Inside a robot joint, a thin cable tube turns with the arm and carries a magnet ring just above a circuit board. The ring must run true within 0.02 mm. Please design the piece that steadies the tube's free end.

Datum: the board's upper face and the joint axis; angles from the side port.

- The ring and its hub turn within 17.3 mm radius, up to 7.8 mm height.
- The tube's ball bearing is 24 mm outside and 5 mm wide, from 8.4 mm up. The tube ends level with the bearing's top.
- Three 4 mm shoulder screws stand on a 46 mm radius at 49°, 169° and 289°; their heads seat at 12 mm.
- Wires leave the tube upward through a rubber grommet, made for a 10 mm hole in 1.5 mm sheet, with a flange 14 mm across and 2 mm thick on each side. They are then tied down at 22 mm radius, at 195°.

The joint warms to 60 °C. 15,000 a year.

The bearing must sit over a turning ring and stand on three points outside it, which makes a three-legged bridge. With its arms, hub and eyes it suits die casting in A380 at 15,000 a year. Feet, screw slots and bearing seat are then cut in one set-up, because they decide how true the ring runs.

The legs are 8.4 mm high, so the bridge clears the ring's hub by 0.6 mm. The screws pass through radial slots, 4 mm wide and 4.6 mm long. Three of them centre the guard even if the screws' circle is a little large or small, or grows with heat.

The bearing lies in a 24.02 mm seat with 2 mm of wall, and is bonded there, as the seat is open below. Above it, 2.5 mm of height takes the grommet's inner flange, under a 1.5 mm roof with a 10 mm hole. On one side a closed bar, 2.4 mm wide, takes the cable tie, so a pull on the wires ends there. Sides are drafted 2.5°, and the hub above the arms 2.1°.

CAD program (CadQuery, mm):

```python
"""Large encoder guard. z = 0 lies 19.6 below the board's upper face; +x points to the side port."""

from math import cos, radians, sin, tan
import cadquery as cq

FLOAT = 0.02  # play of a ball bearing's outer ring, of the brake hub and of a shoulder screw
GUARD_BORE = 24
PLATE_R, PILLAR = 46, 49
BRIDGE_R = 22
POSTS = (60, 180, 300)  # the cap's standoffs and screws, from the port
BOARD_Z = 18
BOARD = 1.6
BOARD_TOP = BOARD_Z + BOARD
SHOULDER = 4
GUARD_Z, GUARD, GUARD_ARM, GUARD_LEG_R, GUARD_WALL, GUARD_BRIM, GUARD_TOP, GUARD_DRAFT, TUBE_BEARING = 28, 3.6, 4.6, 3.9, 2, 1.2, 37, 2.5, 5
GUARD_SLOT = 0.6  # three radial slots centre the guard on its shoulder screws, whatever their spacing
TUBE_TOP = GUARD_Z + TUBE_BEARING
EYE = 10
EYE_WALL = 1.5
BRIDGE_ANGLE, BRIDGE, BRIDGE_SPAN = 195, 2.4, 5  # the bar that takes the wires' cable tie
GUARD_R = GUARD_BORE / 2 + GUARD_WALL


def slope(angle):
    return tan(radians(angle))


def polar(r, angle, z=0):
    return (r * cos(radians(angle)), r * sin(radians(angle)), z)


def outline(*points):
    """A half section through points (r, z), each with an optional corner radius."""
    corners = [p[:2] for p in points]
    sketch = cq.Sketch().polygon(corners + corners[:1])
    for u, v, size in (p for p in points if len(p) == 3):
        sketch = sketch.reset().vertices(cq.selectors.NearestToPointSelector((u, v, 0))).fillet(size)
    return sketch.reset()


def revolved(section):
    return cq.Workplane("XZ").placeSketch(section).revolve(360, (0, 0), (0, 1))


def guard_room_section():
    """The seat of the tube's ball bearing, the room for the grommet's flange, and its eye."""
    seat, shoulder, roof = (GUARD_BORE + FLOAT) / 2, GUARD_BORE / 2 - 1.2, GUARD_TOP - EYE_WALL
    return outline((0, GUARD_Z), (seat, GUARD_Z), (seat, TUBE_TOP), (shoulder, TUBE_TOP), (shoulder - 0.2, roof, 0.6),
                   (EYE / 2, roof), (EYE / 2, GUARD_TOP), (0, GUARD_TOP))


def guard_outline():
    hub_r = GUARD_R + GUARD_BRIM
    bridge_middle = BRIDGE_R + BRIDGE / 2 - BRIDGE_R / 2
    return (
        cq.Sketch()
        .circle(hub_r)
        .parray(PLATE_R, PILLAR, 360, len(POSTS))
        .circle(GUARD_LEG_R)
        .reset()
        .parray(PLATE_R / 2, PILLAR, 360, len(POSTS))
        .rect(PLATE_R, GUARD_ARM)
        .reset()
        .push([polar(bridge_middle, BRIDGE_ANGLE)[:2]])
        .rect(BRIDGE_R, BRIDGE_SPAN + 2 * BRIDGE, angle=BRIDGE_ANGLE)
        .reset()
        .clean()
        # the ends of the straight edges, not the seams of the circles
        .vertices()
        .filter(lambda v: v.Center().Length < PLATE_R - 2 and abs(v.Center().y) > 0.01)
        .fillet(0.8)
        .reset()
    )


def guard_body():
    deck, foot = GUARD_Z + GUARD, BOARD_TOP
    window = (
        cq.Workplane(cq.Plane(polar(BRIDGE_R - BRIDGE, BRIDGE_ANGLE, GUARD_Z), polar(1, BRIDGE_ANGLE), (0, 0, 1)))
        .placeSketch(cq.Sketch().rect(BRIDGE, BRIDGE_SPAN).vertices().fillet(0.6).reset())
        .extrude(GUARD, taper=-GUARD_DRAFT)
    )
    arms = (
        cq.Workplane("XY", origin=(0, 0, GUARD_Z))
        .placeSketch(guard_outline())
        .extrude(GUARD, taper=GUARD_DRAFT)
        .cut(window)
        .faces(">Z")
        .edges()
        .fillet(0.3)
    )
    hub = revolved(outline((0, GUARD_Z), (GUARD_R + 0.7, GUARD_Z), (GUARD_R + 0.7, deck), (GUARD_R + 0.1, deck, 0.5),
                           (GUARD_R - 0.1, GUARD_TOP, 1.5), (0, GUARD_TOP)))
    leg = cq.Solid.makeCone(GUARD_LEG_R - (GUARD_Z - foot) * slope(GUARD_DRAFT), GUARD_LEG_R, GUARD_Z - foot)
    legs = (
        cq.Workplane("XY", origin=(0, 0, foot))
        .polarArray(PLATE_R, PILLAR, 360, len(POSTS))
        .eachpoint(lambda loc: leg.moved(loc))
    )
    return arms.union(hub).union(legs)


slots = (
    cq.Workplane("XY")
    .polarArray(PLATE_R, PILLAR, 360, len(POSTS))
    .slot2D(GUARD_SLOT + SHOULDER, SHOULDER)
    .extrude(GUARD_TOP)
)

guard = guard_body().cut(revolved(guard_room_section())).cut(slots)

result = guard
```
